- Upper longitudinal beam of a welded cabinet that carries a robot arm on its deck. 120 a year.
- Positions are measured from the beam's rear end.
- It stands on two 60 x 60 mm posts, centred at 30 and 930 mm, and ends flush with their outer faces.
- Three cross beams, 60 mm wide, butt against its inner face at 30, 375 and 930 mm. That face lies 30 mm from the posts' centreline.
- A 9.5 mm deck plate lies on top. Its M6 screws come down on the centreline at 20, 440, 545, 650 and 850 mm.
- Worst load: 4.3 kN down at 375 mm, when the arm makes an emergency stop. Sag there at most 0.1 mm.
- Drawers below leave 150 mm of height under the deck.
- Dry, indoors, beside a lathe.

Sag decides this beam, not strength. A 60 x 60 x 5 mm tube, like the posts, would sink about 0.5 mm under 4.3 kN at 375 mm, so it fails. A 60 x 120 x 6 mm tube set on edge has, with its rounded corners, a second moment of area of 3.4 million mm⁴. It sinks about 0.08 mm in bending and 0.01 mm in shear, so 0.09 mm in all. The stress is only 915,000 / 56,500 = 16 MPa, so plain S235 will do.

The tube is 60 mm wide, to sit flush on the posts and meet the cross beams where they end. It is sawn square to 960 mm, so both ends finish level with the posts' outer faces.

The five deck holes are drilled in a jig and tapped M6 straight into the 6 mm wall. That gives six turns of thread and saves nuts that nobody could reach inside a closed tube. Only the top wall is drilled. Powder coating follows the welding, with the threads masked.

The model, in build123d:

```python
"""Side rail."""

import math
from functools import cache
from build123d import *

POST = (60, 60, 5)
RAIL = (60, 120, 6)
POST_Y = (160, 1060)


def facing(way, *origin):
    """A frame whose z is that axis; its x and y are the other two, in the order x, y, z where the hand allows."""
    plane = {"+z": Plane.XY, "-z": Plane.YX, "+x": Plane.YZ, "-x": Plane.ZY, "+y": Plane.ZX, "-y": Plane.XZ}[way]
    return Pos(*origin) * plane.location


HERE = Location()
RAIL_SCREW_Y = (240, 440, 545, 650, 1070)


def boss(places, d, z0, z1, mode=Mode.ADD):
    with Locations(*[at * Pos(0, 0, (z0 + z1) / 2) for at in places]):
        Cylinder(d / 2, abs(z1 - z0), mode=mode)


def bore(places, d, z0, z1):
    boss(places, d, z0, z1, Mode.SUBTRACT)


def outline(points, radius=0):
    """A sketch through corners (x, y) or (x, y, radius)."""
    with BuildSketch(mode=Mode.PRIVATE) as sketch:
        with BuildLine():
            Polyline(*[p[:2] for p in points], close=True)
        make_face()
        for p in points:
            if r := (p[2] if len(p) > 2 else radius):
                fillet(sketch.vertices().sort_by_distance((*p[:2], 0))[0], r)
    return sketch.sketch


def rectangle(x0, x1, y0, y1, radius=0):
    return outline([(x0, y0), (x1, y0), (x1, y1), (x0, y1)], radius)


def panel(wide, high, radius=0, x=0, y=0):
    return rectangle(x - wide / 2, x + wide / 2, y - high / 2, y + high / 2, radius)


def prism(sketch, z0, z1, frame=HERE, mode=Mode.ADD, taper=0):
    """Extrudes a sketch on a frame from z0 to z1, narrowing by the taper on its way."""
    way = Plane(frame).z_dir * math.copysign(1, z1 - z0)
    faces = [f if f.normal_at().dot(way) > 0 else -f for f in (frame * Pos(0, 0, z0) * sketch).faces()]
    extrude(faces, abs(z1 - z0), taper=taper, mode=mode)


def tube(section, length):
    """Box tube along z from 0."""
    wide, high, wall = section
    prism(panel(wide, high, 1.5 * wall), 0, length)
    prism(panel(wide - 2 * wall, high - 2 * wall, wall / 2), 0, length, mode=Mode.SUBTRACT)


@cache
def make_side_rail():
    """Runs along z from its rear end at z = 0, with its top toward +y. POST_Y and RAIL_SCREW_Y are the cabinet's coordinates, in which that end lies at 1090."""
    end = POST_Y[1] + POST[1] / 2
    with BuildPart() as rail:
        tube(RAIL, POST_Y[1] - POST_Y[0] + POST[1])
        bore([facing("+y", 0, RAIL[1] / 2, end - y) for y in RAIL_SCREW_Y], 6, -RAIL[2], 0)
    return rail.part


result = make_side_rail()
```
